The holder joins a quick-change vacuum nozzle to a hollow motor shaft. Stations are in mm from the motor's mounting face, toward the nozzle.

The shaft is Ø7.98 with a Ø4.2 air bore and ends at 20. Three flats, 120° apart and 3.6 from the axis, cover its last 8 mm. An O-ring 4.5 × 1 is to seal that end.

The nozzle's Ø7.98 shank reaches 10 mm back from its shoulder, which seats at 33.5. A groove runs all round the shank, Ø6.7 at its bottom. Three Ø3 balls lock into it, in line with the flats, with centres at 28.5 and 5 from the axis. A silicone tube, bore 10 and wall 0.6, presses them inward; they mustn't fall out when the nozzle is away. Some nozzles have a locating pin that needs a slot 1.5 wide and 2.3 deep in the seat, midway between two balls.

Expect a 10 N push, 30 N pulls at nozzle changes, and 800 rpm. Runout must be adjustable at assembly. Nothing may come nearer the motor than 5. Quantity: 5,000 a year.

Nearly every surface here is round about one axis, so I turn the holder from free-cutting steel 11SMnPb30 and blacken it against rust. It runs from 10.5 to 33.5 mm.

The rear collar is Ø13.5. Its 2.75 mm wall carries three M3 threads for set screws, one onto each flat; easing one against another corrects the runout. The shaft's end bears on a steel shoulder, so pushes bypass the O-ring, which lies in a recess 0.8 mm deep and is squeezed by a fifth. A Ø3 hole carries the air on.

The nozzle socket is Ø8 and 10.5 mm deep, so the shoulder seats before the shank touches bottom. Round it the nose is Ø11, which stretches the tube by a tenth; a Ø12 step stops the tube.

The ball holes are Ø3.1 and narrow to Ø2.8 near the bore. That lip lets a ball reach the groove but not drop through. The locating slot is milled into the seat.

The part in FreeCAD (millimetres):

```python
"""Holder. Its rear face is on z = 0, which lies 10.5 from the motor's mounting face; +z points toward the nozzle."""

import math
import FreeCAD as App
import Part
from FreeCAD import Vector

LEAD_IN = 0.3
M3 = 3
SHAFT_D = 8
SHAFT_FRONT_AT = 20
HOLDER_AT = 10.5
SEAT_AT = 33.5
HOLDER_L = SEAT_AT - HOLDER_AT
CLAMP_D, CLAMP_L = 13.5, 9
STEP_D, STEP_L = 12, 3
NOSE_D = 11
EDGE = 0.2
SHAFT_SOCKET_L = SHAFT_FRONT_AT - HOLDER_AT
GLAND_D = 6.6
GLAND_H = 0.8
WEB_BORE = 3
SHANK_D, SHANK_L, SHANK_ROOM = 8, 10, 0.5
SET_SCREW_Z = 3.5
LOCK_ANGLES = range(55, 360, 120)  # balls and set screws
BALL_BACK = 5
BALL_HOLE, BALL_LIP_D, BALL_LIP_R = 3.1, 2.8, 4.2  # the lip keeps the ball when the nozzle is out
NOTCH_W, NOTCH_L, NOTCH_ANGLE = 1.5, 2.3, LOCK_ANGLES[0] + 60  # in the seat, midway between two balls, for nozzles that have a locating pin
DRILL_POINT = 118


def tan(degrees):
    return math.tan(math.radians(degrees))


def polar(radius, degrees):
    return radius * math.cos(math.radians(degrees)), radius * math.sin(math.radians(degrees))


def point_length(diameter):
    """Height of the cone that a drill leaves."""
    return diameter / 2 / tan(DRILL_POINT / 2)


def revolved(*corners):
    """A round piece about the z axis, its section through corners (diameter, z)."""
    points = [Vector(d / 2, 0, z) for d, z in corners]
    section = Part.Face(Part.makePolygon(points + points[:1]))
    return section.revolve(Vector(0, 0, 0), Vector(0, 0, 1), 360)


def radial(angle, z):
    """A placement on the axis whose z direction points outward at that angle, and whose x direction points along the axis."""
    up, outward = Vector(0, 0, 1), Vector(*polar(1, angle), 0)
    return App.Placement(Vector(0, 0, z), App.Rotation(up, outward.cross(up), outward, "ZXY"))


def holder_outside():
    """Corners (diameter, z) from the rear face to the seat."""
    step = CLAMP_L + STEP_L
    return [(CLAMP_D - 2 * EDGE, 0), (CLAMP_D, EDGE), (CLAMP_D, CLAMP_L - EDGE), (CLAMP_D - 2 * EDGE, CLAMP_L), (STEP_D, CLAMP_L), (STEP_D, step),
            (NOSE_D, step), (NOSE_D, HOLDER_L - LEAD_IN), (NOSE_D - 2 * LEAD_IN, HOLDER_L)]


def ball_hole():
    return revolved((0, 0), (BALL_LIP_D, 0), (BALL_LIP_D, BALL_LIP_R), (BALL_HOLE, BALL_LIP_R + point_length(BALL_HOLE - BALL_LIP_D)),
                    (BALL_HOLE, NOSE_D), (0, NOSE_D))


floor, gland = HOLDER_L - SHANK_L - SHANK_ROOM, SHAFT_SOCKET_L + GLAND_H
holder = revolved(*holder_outside(), (SHANK_D + 2 * LEAD_IN, HOLDER_L), (SHANK_D, HOLDER_L - LEAD_IN), (SHANK_D, floor), (WEB_BORE, floor),
                  (WEB_BORE, gland), (GLAND_D, gland), (GLAND_D, SHAFT_SOCKET_L), (SHAFT_D, SHAFT_SOCKET_L), (SHAFT_D, LEAD_IN),
                  (SHAFT_D + 2 * LEAD_IN, 0))
for angle in LOCK_ANGLES:
    set_screw = Part.makeCylinder(M3 / 2, CLAMP_D)
    holder = holder.cut(set_screw.transformed(radial(angle, SET_SCREW_Z).toMatrix()))
for angle in LOCK_ANGLES:
    holder = holder.cut(ball_hole().transformed(radial(angle, HOLDER_L - BALL_BACK).toMatrix()))
notch = Part.makeBox(NOTCH_L, NOTCH_W, NOSE_D, Vector(-NOTCH_L / 2, -NOTCH_W / 2, 0))
holder = holder.cut(notch.transformed(radial(NOTCH_ANGLE, HOLDER_L - NOTCH_L / 2).toMatrix()))

result = holder
Part.show(result)
```
